This is the front housing of a four-pole surge protector, at most 72 mm wide, on a 35 mm rail. From the middle of the rail's face, four cartridges 17.6 mm wide at 17.8 mm pitch sit 13 mm forward, where they are 43.1 mm high. Their 7 x 0.8 mm blades pass 17.5 mm above and below the middle, up to 0.6 mm off sideways. A 4 x 3 mm key lies 8 mm above the middle on three cartridges and 6 mm below on the right-hand one. Notches in each cartridge's rear corners, 1.9 mm wide and 13 mm high, lie 6.85 mm to either side of its middle and 17 mm above and below, and reach 15.8 mm forward. Screw clamps 11 mm wide and 9 mm high slide fore and aft, four at 34.5 mm above and one at 34.5 mm below on the right; each is tightened from the front with 2.5 N m. Wires 7.6 mm thick enter 15.5 mm forward, comb pins 8.5 mm forward. A rear closure takes four 2.2 mm screws at ±17.8 and ±29.5 mm. On it, 2 mm forward, lie copper links 7.6 mm wide and 1.2 mm thick, whose tongues stand in the clamps with their faces 11.5 mm forward. It also guides the rail latch, whose 9 mm wide neck comes out at the middle of the lower edge. It must be finger-safe and flame-retardant; 50,000 a year.

Everything inside has to be loaded somehow, and the front must stay finger-safe, so I leave the rear open and make the front one skin. PA6-GF30 V0, injection moulded, gives stiffness and flame resistance, and the volume pays for slides that form the wire mouths and, on both flanks, the 1.25 mm slots for the rail's lip, which a tool opening to the rear can't free.

Seen from the side the housing is a U, with the cartridge bay between two hollow terminal blocks. Walls tapering from 2.1 to 1.3 mm part the poles; the outer two carry the screws' bosses. Ribs leave a channel of 11.1 x 9.1 mm for each clamp. They stop it turning.

The wire throat is 7.9 mm square, enough for the wire and too small for a finger. Blade slots are 8.2 x 1.4 mm at the bottom, which covers the sideways scatter, and flare to the front to lead the blades in. Key slots have 0.5 mm of play. Pointed ribs in the bay centre each cartridge before its blades arrive.

The model, in build123d:

```python
"""Base."""

from math import radians, tan
from build123d import *

DRAFT = 0.55
PLAY = 0.15
WALL = 1.5
SLOPE = tan(radians(DRAFT))
PITCH = 17.8
WIDTH = 4 * PITCH
POLES = [(i - 1.5) * PITCH for i in range(4)]  # L1, L2, L3, N
PARTITIONS = [-PITCH, 0, PITCH]
HALF, SHOULDER, BACK = 42.5, -44, 5.5
BAY_FLOOR, PLINTH, WING = -13, -10, 29
BAY = [(SHOULDER, WING), (SHOULDER + 1, WING), (-30, 24.6), (-29, 22), (BAY_FLOOR, 21.8), (BAY_FLOOR, 13.8), (PLINTH, 12.9)]
STEP_Y, STEP_Z, STEP_W, LAND_Z, RIDGE_FRONT, RIDGE_Y, RIDGE_Z = -38, 41.7, 13, 43, -10, -3.3, 43.3
CHANNEL_W, CHANNEL_DEEP, WELL_D = 9.6, 2, 7
WIRE_RAMP, COMB_RAMP, FUNNEL_Z, THROAT, NICKS = -29.5, -4.3, 41.9, 7.9, (-18, -6)
ROOM_Y, ROOM_X, ROOM_Z = -40.8, 33.9, 40.1  # the hollow at its front wall
CROSS_RIBS, CROSS_RIB_L, PARTITION_T, CAGE_RIB_T, SHELF_W = (12.5, 22.5), 65, 2.1, 1.9, 12.4
BOSS_D = 5.2
BOSS_Y = 1.2
BOSS_Z = 29.5
PILOT_D = 1.65
PILOT_Y = -9.2
BOSSES = [(a * PITCH, b * BOSS_Z) for b in (1, -1) for a in (-1, 1)]
BAY_RIB_T, BAY_RIB = 2, [(0, 0, 0), (8, 0.1, 0.1), (13, 1, 2)]  # length, and the lead-in there across and in height
SKIRT_X, SKIRT_Z, SKIRT_T, SKIRT_L, SKIRT_H = 6.85, 17, 1.4, 12, 5.5
RECESS = 35.3
LIP_SLOT = 1.25
HOOK_Z = 15.1
LEDGE = 1.3
HOOK = [(BACK, RECESS / 2), (BACK, HOOK_Z), (2.2, HOOK_Z), (LIP_SLOT, HOOK_Z + 0.9), (LIP_SLOT, RECESS / 2)]
REAR_TOP = [(RIDGE_Y, RIDGE_Z), (-2, 36.1), (3.3, 36)]
REAR_FOOT = [(0, RECESS / 2), (0, -RECESS / 2), (LEDGE, -RECESS / 2), (LEDGE, -32.3), (BACK, -35), (BACK, -HALF)]
PLATE_T = 2
PLATE_ROOM = [(BACK, -HALF), (-PLATE_T, -HALF), (-PLATE_T, 19.8), (BOSS_Y, 20), (BOSS_Y, 33.8), (-3.7, 34), (-5.2, RIDGE_Z), (BACK, RIDGE_Z)]
NECK_W = 9
SCREW_Z = 34.5
SCREW_L = 15.3
HEAD_H = 3
TONGUE_Y, TONGUE_TOP, WIRE_ROOM, COMB_ROOM, COMB_W = -11.5, 40.2, 8, 3.6, 5.5
PRESS_T = 1.5
CAGE_T = 1.5
CAGE_H = 9
LINK_W = 7.6
LINK_T = 1.2
TAB_W = 3.6
TAB_L = 2.3
BED_TOP = 23.7
LINK_PATH = [(-PLATE_T - LINK_T / 2, 11), (-PLATE_T - LINK_T / 2, 26), (TONGUE_Y + LINK_T / 2, 26), (TONGUE_Y + LINK_T / 2, TONGUE_TOP)]
TONGUE_BACK, OPEN_Y = TONGUE_Y + LINK_T, TONGUE_Y - WIRE_ROOM - PRESS_T
WELL_Y = OPEN_Y - SCREW_L - HEAD_H
CAGE_X = (WIRE_ROOM + CAGE_T) / 2
TERMINALS = [Pos(x, 0, 0) for x in POLES] + [Pos(POLES[3], 0, 0) * Rot(0, 180, 0)]  # L1, L2, L3, N, earth
WELLS = [Pos(x, SCREW_Z) for x in POLES] + [Pos(POLES[3], -SCREW_Z) * Rot(0, 0, 180)]  # the same, seen from the front
BLADE_Z = 17.5
BLADE_W = 7
BLADE_SHIFT = 0.6  # side room for the scatter of the varistor's thickness
KEY_W = 4
KEY_H = 3
PHASE_KEY_Z = 8
NEUTRAL_KEY_Z = -6
COVER_W = PITCH - 0.2
COVER_T = 1
BORE_X = COVER_W / 2 - COVER_T
UP = (Align.CENTER, Align.CENTER, Align.MIN)


def front(y):
    """Sketch plane (x, z); it extrudes to the front."""
    return Plane.XZ.offset(-y)


def both_halves(points, less=0):
    """An upper half outline, lowered by less, and its mirror image."""
    return [(y, z - less) for y, z in points] + [(y, less - z) for y, z in reversed(points)]


def outline(points):
    """The face inside the points, looking up."""
    face = Face(Wire.make_polygon(points))
    return face if face.normal_at().Z > 0 else -face


def drafted(sketch, amount, mode=Mode.ADD, taper=DRAFT):
    """Extrudes a sketch with draft in the part that is being built."""
    prisms = []
    for face in sketch.faces():
        root = Plane(face.center(), z_dir=face.normal_at() * amount)
        with BuildPart() as p:
            extrude(face, amount)
            if taper:
                draft(p.faces().filter_by(root, reverse=True), root, taper)
        prisms.append(p.part)
    add(prisms, mode=mode)


def blocks(plane, places, w, h, amount, mode=Mode.ADD, taper=DRAFT):
    """Drafted rectangular ribs or pockets in the part that is being built."""
    with BuildSketch(plane) as s:
        with Locations(*places):
            Rectangle(w, h)
    drafted(s.sketch, amount, mode, taper)


def pins(plane, places, d, amount, mode=Mode.ADD, taper=0):
    """Round pins or holes in the part that is being built."""
    with BuildSketch(plane) as s:
        with Locations(*places):
            Circle(d / 2)
    drafted(s.sketch, amount, mode, taper)


def at_wells(*points):
    """Each point and its mirror image, about each terminal's screw."""
    return [well * Pos(s * x, z) for well in WELLS for x, z in points for s in (1, -1)]


def link_foot():
    """The part of a link that lies on the back plate."""
    with BuildSketch() as s:
        with Locations((0, LINK_PATH[0][1])):
            Rectangle(TAB_W, TAB_L, align=UP[1:])
        with Locations((0, LINK_PATH[0][1] + TAB_L)):
            Rectangle(LINK_W, BED_TOP - LINK_PATH[0][1] - TAB_L, align=UP[1:])
    return s.sketch


def bar_foot():
    """The neutral bar's run: along the three varistor returns, then up to the N pole."""
    with BuildSketch() as s:
        with Locations((POLES[1], -BLADE_Z)):
            Rectangle(2 * PITCH + LINK_W, LINK_W)
        with Locations((POLES[2], -BLADE_Z / 2)):
            Rectangle(LINK_W, BLADE_Z)
        with Locations((PITCH, 0)):
            Rectangle(PITCH + LINK_W, LINK_W)
        with Locations((POLES[3], 0)):
            Rectangle(LINK_W, BED_TOP, align=UP[1:])
        fillet(s.vertices().filter_by_position(Axis.Y, -HALF, LINK_W), 1)
    return s.sketch


def base_room():
    """The inside of the base's four outer walls"""
    with BuildPart() as p:
        depth = BACK - ROOM_Y
        blocks(front(BACK), [(0, 0)], 2 * (ROOM_X + depth * SLOPE), 2 * (ROOM_Z + depth * SLOPE), depth)
    return p.part


def base_hollow():
    """The room inside the base, open to the rear"""
    with BuildPart() as p:
        add(base_room())
        with BuildSketch(Plane.YZ):
            add(outline(both_halves(BAY)))
            offset(amount=WALL, kind=Kind.INTERSECTION)
        extrude(amount=WIDTH, both=True, mode=Mode.SUBTRACT)
        # walls between the poles and their screw bosses reach the back plate
        blocks(front(ROOM_Y), [(x, 0) for x in PARTITIONS], PARTITION_T, 2 * HALF, ROOM_Y - BOSS_Y, Mode.SUBTRACT)
        pins(front(ROOM_Y), BOSSES, BOSS_D, ROOM_Y - BOSS_Y, Mode.SUBTRACT, DRAFT)
        with BuildPart():
            extrude(Plane.YZ * outline(PLATE_ROOM), WIDTH, both=True)
            add(base_room(), mode=Mode.INTERSECT)
        pins(front(PILOT_Y), BOSSES, PILOT_D, PILOT_Y - BACK, taper=-DRAFT)
        # ribs that hold the links down on the back plate
        blocks(front(BAY_FLOOR + 1), [(0, s * z) for z in CROSS_RIBS for s in (1, -1)], CROSS_RIB_L, WALL, BAY_FLOOR + 1 + PLATE_T, Mode.SUBTRACT)
        # pads that stop an opened screw beyond a finger's reach
        blocks(front(ROOM_Y), WELLS, WELL_D + 2, 2 * WELL_D, ROOM_Y - WELL_Y, Mode.SUBTRACT, 0)
        # ribs beside, under and over each cage; the tongue stands against the ends of the lower ones
        rib_z = (CAGE_H + CAGE_RIB_T + 0.1) / 2
        for place, w in (((PITCH / 2, 0), PITCH - WIRE_ROOM - 2 * CAGE_T - 0.1), ((PITCH / 2, -rib_z), SHELF_W), ((CAGE_X + 0.2, rib_z), CAGE_RIB_T)):
            blocks(front(ROOM_Y), at_wells(place), w, CAGE_RIB_T, ROOM_Y - TONGUE_Y, Mode.SUBTRACT)
        # beds of the links and the neutral bar
        with BuildSketch(front(-PLATE_T)):
            add(bar_foot())
            with Locations(*[Pos(x, 0) for x in POLES[:3]], Pos(POLES[3], 0) * Rot(0, 0, 180)):
                add(link_foot())
            offset(amount=0.1, kind=Kind.INTERSECTION)
        extrude(amount=LINK_T)
    return p.part


def wire_mouths():
    """Funnels and finger-proof throats: for 35 mm2 (IEC 60999) in front of the tongue, for a pin comb (17.8 pitch) behind it."""
    wire, comb, floor = TONGUE_Y - THROAT, TONGUE_BACK + COMB_ROOM, Plane.XY.offset(ROOM_Z)
    with BuildPart() as p:
        with BuildSketch(Plane.XY.offset(HALF), mode=Mode.PRIVATE) as rim:
            with Locations((0, TONGUE_Y)):
                SlotOverall(2 * (TONGUE_Y - WIRE_RAMP), CHANNEL_W - 0.2, rotation=90)
        drafted(rim.sketch, FUNNEL_Z - HALF, taper=45)
        with BuildSketch(Plane.YZ):
            add(outline([(TONGUE_Y, HALF), (TONGUE_Y, FUNNEL_Z), (wire, FUNNEL_Z), (WIRE_RAMP - 5, HALF)]))
        extrude(amount=CHANNEL_W, both=True, mode=Mode.INTERSECT)
        blocks(floor, [(0, wire + THROAT / 2)], THROAT, THROAT, HALF - ROOM_Z, taper=0)
        with BuildPart():
            with BuildSketch(Plane.YZ):
                add(outline([(TONGUE_BACK, RIDGE_Z), (TONGUE_BACK, ROOM_Z), (comb, ROOM_Z), (comb, FUNNEL_Z), (COMB_RAMP, RIDGE_Z)]))
            extrude(amount=CHANNEL_W, both=True)
            blocks(floor, [(0, TONGUE_Y)], COMB_W - 0.3, HALF, RIDGE_Z - ROOM_Z, Mode.INTERSECT, -30)
    return p.part


def bay_guides():
    """Two ribs above and two below a cartridge; their pointed fronts centre it"""
    (y, z), x = BAY[3], BORE_X - PLAY
    with BuildPart() as p:
        for length, across, up in BAY_RIB:
            inner, low = x - BAY_RIB_T + length * SLOPE, z + 0.05 + up
            with BuildSketch(front(y - length)):
                add(outline([(inner, low), (x - across, low), (x - across, WING), (inner, WING)]))
        loft(ruled=True)
        mirror(about=Plane.YZ)
        mirror(about=Plane.XY)
    return p.part


with BuildPart() as p:
    with BuildSketch(Plane.YZ) as s:
        top = [(SHOULDER, LAND_Z), (STEP_Y - 1, LAND_Z), (STEP_Y, HALF), (RIDGE_FRONT, HALF), (RIDGE_FRONT + 0.3, RIDGE_Z)]
        add(outline(top + REAR_TOP + HOOK + REAR_FOOT + [(SHOULDER, -HALF)] + both_halves(BAY)[::-1]))
        fillet(s.vertices().group_by(Axis.X)[0].sort_by(Axis.Y)[0], 2.5)
        fillet(s.vertices().group_by(Axis.X)[0].sort_by(Axis.Y)[-1], 1.2)
    extrude(amount=WIDTH / 2, both=True)
    # channels between the raised lands, and the screw wells
    blocks(front(SHOULDER), [(x, SCREW_Z) for x in POLES], CHANNEL_W, 20, -CHANNEL_DEEP, Mode.SUBTRACT, 0)
    blocks(Plane.XY.offset(STEP_Z), [(x, (SHOULDER + STEP_Y) / 2) for x in POLES], CHANNEL_W, STEP_Y - SHOULDER, 2, Mode.SUBTRACT, 0)
    blocks(Plane.XY.offset(STEP_Z), [(x, STEP_Y - 2) for x in POLES], STEP_W, 4, 2, Mode.SUBTRACT, 0)
    pins(front(WELL_Y), WELLS, WELL_D, WELL_Y - SHOULDER, Mode.SUBTRACT)
    with Locations(*TERMINALS[:4]):
        add(bay_guides())
    # skirts reach into the outer cartridges, between their blades and the flanks
    blocks(front(PLINTH), [(a * (POLES[3] + SKIRT_X), b * SKIRT_Z) for a in (1, -1) for b in (1, -1)], SKIRT_T, SKIRT_L, SKIRT_H, taper=2)
    add(base_hollow(), mode=Mode.SUBTRACT)
    with Locations(*TERMINALS):
        add(wire_mouths(), mode=Mode.SUBTRACT)
    # funnelled slots for the blades and the coding keys
    blocks(front(BAY_FLOOR + WALL), [(x, s * BLADE_Z) for x in POLES for s in (1, -1)], BLADE_W + 2 * BLADE_SHIFT, 1.4, WALL, Mode.SUBTRACT, -28)
    blocks(front(PLINTH + WALL), list(zip(POLES, [PHASE_KEY_Z] * 3 + [NEUTRAL_KEY_Z])), KEY_W + 0.5, KEY_H + 0.5, WALL, Mode.SUBTRACT, -20)
    # the latch's notch, and a groove that leads the screwdriver to its eye
    blocks(front(BACK), [(0, -HALF)], NECK_W + 0.6, 6, BACK, Mode.SUBTRACT)
    extrude(Plane.YZ * outline([(0, -HALF), (0, 1 - HALF), (-20, -HALF)]), NECK_W / 2 - 1, both=True, mode=Mode.SUBTRACT)
    # two nicks in each lower edge
    blocks(Plane.XY.offset(-HALF), [(s * WIDTH / 2, y) for s in (1, -1) for y in NICKS], 6, 2, 0.8, Mode.SUBTRACT, 0)

result = p.part
```
